Each propeller of our quadcopter is held on its motor by two M3 button-head screws, 12 apart, with heads 5.7 across. The propeller is a carbon laminate, and screw heads set directly on it would dig in. Please design what goes between them.

The datum is the rotor axis at the hub's top face. The hub is flat there and 20.6 across. The motor's centring spigot, 4 in diameter, sticks out 0.9 above that face. The propeller pulls upward with up to 32 N, at up to 6,500 rpm and 0.75 N m. Renters' workshops take it off and refit it often, outdoors and in the wet. We need 2,000 a year.

Pressure on the laminate decides this part. A bare screw head touches about 17 mm². A disc 20 across, less its holes, spreads the two screws over about 280 mm² and stays inside the hub's edge.

It is cut by laser from 1.52 mm 5052 sheet. That is thicker than the spigot's 0.9, so the spigot's end stays below the disc's face. The middle hole is 4.2, which drops over the spigot and keeps the disc centred, as a spinning part should be. The screw holes are 3.2.

Both faces are alike, so it cannot be fitted upside down. Tumbling takes off the burr that would otherwise mark the carbon, and anodising keeps the wet from the aluminium.

The part in CadQuery (millimetres):

```python
"""Clamp disc."""

import cadquery as cq

PLATE_T = 1.52
PROP_SCREWS = 12
CLAMP_D = 20
MOTOR_PILOT_D = 4
PROP_HOLE_D = 3.2
PROP_HOLES = [(-PROP_SCREWS / 2, 0), (PROP_SCREWS / 2, 0)]

result = (
    cq.Workplane("XY")
    .circle(CLAMP_D / 2)
    .circle(MOTOR_PILOT_D / 2 + 0.1)
    .pushPoints(PROP_HOLES)
    .circle(PROP_HOLE_D / 2)
    .extrude(PLATE_T)
)
```
